- Upper of two parallel centre plates, 25 mm apart, that hold a drone's four folding arms. Datum: centre, x forward, y left.
- Arm pivots, M4, at (±59.75, ±39.24). Each pulls up to 690 N in the plane of the plate.
- Latch posts, M4, at (±60.1, ±91.2); stop posts, M3, at (±67.9, ±99.0). These line up with the pivots and the other plate.
- M3 wall posts at (±32, ±100.5), (129, ±35), (-103, ±38). The walls below reach y = ±103.7, x = 156.5 and x = -120.5.
- M3 lid posts at (125, ±15.5), (39, ±58.5), (-86, ±42); camera screws at (103.5, 0), (112.5, 0).
- A 100 x 62 circuit board below, centred, lifts out upward. Fingers reach plugs along its long sides and front.
- A bridge over the board screws down at (±57, ±25).
- Stuck on top: receiver 40 x 24 at (0, 72), transmitter 22 x 36 at (-73, 0).
- Outdoors; 100 a year.

The plate is a flat web between pins, so I cut it by laser from 1.5 mm 6061-T6. If a clamped pivot slipped and its bolt bore on the hole, 690 N / (4 x 1.5) would be 115 MPa, well below yield.

The outline is 280 x 210 mm and covers the walls by 1.3 to 1.5 mm. Pivot and latch holes are reamed to 4.1 and 3.1 in the jig shared with the other plate, because a laser-cut clearance hole would let the latch wander. Ordinary M3 holes are 3.4.

The hatch is the board's outline plus 1 mm all round. One bay widens it to 98 mm across and another runs forward to x = 66, for fingers at the plugs. The bridge's four holes are 4.2, for clinch nuts pressed in from below, since nobody can hold a loose nut there. A window on the right side and one near the nose take out weight; the left side stays solid under the receiver.

Laser-cut edges left square would cut fingers and chafe the arms' wires in the hatch. So the outline, the windows and the hatch have a 0.3 mm chamfer on both faces, which still leaves at least 1.0 mm of flat beyond the walls; the clinch nuts' holes stay square, so that the nuts grip.

The model, in build123d:

```python
"""Top plate."""

from math import sqrt
from build123d import *

PLATE = 1.5
EDGE_BREAK = 0.3  # chamfer on the edges that fingers and wires can touch
M3_CLEAR = 3.4
CLINCH_HOLE = {3: 4.2, 4: 5.4}
M3_FIT, M4_FIT = 3.1, 4.1  # reamed in one jig, so that pivot, pawl and cradle stand true to each other
DECK_OUTLINE = [(158, 6), (120, 60), (75, 105), (-75, 105), (-108, 72), (-122, 15)]
SIDE_POST, NOSE_POST, TAIL_POST = (32, 100.5), (129, 35), (-103, 38)
TOP_WINDOWS = [(0, -75, 44, 28), (86, 0, 24, 40)]
WINDOW_R = 5
LID_POSTS = [(125, 15.5), (39, 58.5), (-86, 42)]
PIVOT = (70, 14.5)
PAWL_AT = (107, -22)
CRADLE_POST = (118, -22)
BOARD = (100, 62, 2.4)
BOARD_CORNER = 5
HATCH_PLAY, HATCH_SCREW, HATCH_BAYS = 1, (57, 25), [(0, 0, 78, 98), (46, 0, 40, 38)]
CAMERA_X = 108
BRACKET_BOLT = 4.5


def both_sides(half):
    """A closed outline from its left half."""
    return [*half, *((x, -y) for x, y in reversed(half))]


def pair(point):
    return [(point[0], -point[1]), point]


def four(point):
    return [(sx * point[0], sy * point[1]) for sx, sy in ((1, -1), (1, 1), (-1, 1), (-1, -1))]


def on_deck(point):
    """Where a point of the front right arm's own plan lies on the centre plates, as its front left twin."""
    return ((point[0] + point[1]) / sqrt(2), (point[0] - point[1]) / sqrt(2))


def outline(points, inset=0, radius=0):
    with BuildSketch() as sketch:
        with BuildLine():
            Polyline(*points, close=True)
        make_face()
        if inset:
            offset(amount=-inset, kind=Kind.INTERSECTION)
        if radius:
            fillet(sketch.vertices(), radius)
    return sketch.sketch


def plate(points, holes, windows=()):
    """A flat piece: holes are (x, y, d), windows (x, y, length, width)."""
    with BuildSketch() as sketch:
        add(outline(points, radius=2))
        for x, y, d in holes:
            with Locations((x, y)):
                Circle(d / 2, mode=Mode.SUBTRACT)
        for x, y, length, width in windows:
            with Locations((x, y)):
                RectangleRounded(length, width, WINDOW_R, mode=Mode.SUBTRACT)
    return sketch.sketch


def m3(points):
    return [(x, y, M3_CLEAR) for x, y in points]


def sized(points, d):
    return [(x, y, d) for x, y in points]


SIDE_POSTS, END_POSTS = four(SIDE_POST), [*pair(NOSE_POST), *pair(TAIL_POST)]
BAY_POSTS, CRADLE_POSTS, PIVOTS = four(on_deck(PAWL_AT)), four(on_deck(CRADLE_POST)), four(on_deck(PIVOT))
LID_POINTS = [p for post in LID_POSTS for p in pair(post)]
BRACKET_POINTS = [(CAMERA_X - BRACKET_BOLT, 0), (CAMERA_X + BRACKET_BOLT, 0)]
LATCH_HOLES = sized(BAY_POSTS, M4_FIT) + sized(CRADLE_POSTS, M3_FIT)
TOP_REAMED = LATCH_HOLES + sized(PIVOTS, M4_FIT)


def board_outline():
    x, y, c = BOARD[0] / 2, BOARD[1] / 2, BOARD_CORNER
    return both_sides([(x, y - c), (x - c, y), (c - x, y), (-x, y - c)])


with BuildPart() as part:
    with BuildSketch():
        add(plate(both_sides(DECK_OUTLINE), TOP_REAMED + m3(SIDE_POSTS + END_POSTS + LID_POINTS + BRACKET_POINTS) + sized(four(HATCH_SCREW), CLINCH_HOLE[3]), TOP_WINDOWS))
        add(outline(board_outline(), -HATCH_PLAY, 2), mode=Mode.SUBTRACT)  # the power board lifts out through this hatch
        for x, y, length, width in HATCH_BAYS:  # room for fingers at the plugs of the arms and of the front row, and the way down for their wires
            with Locations((x, y)):
                RectangleRounded(length, width, WINDOW_R, mode=Mode.SUBTRACT)
    extrude(amount=PLATE, dir=(0, 0, 1))
    rims = [wire for face in part.faces().filter_by(Axis.Z) for wire in face.wires() if len(wire.edges()) > 1]  # outline, windows and hatch: a round hole has a single edge, and stays square
    chamfer([edge for rim in rims for edge in rim.edges()], EDGE_BREAK)

result = part.part
```
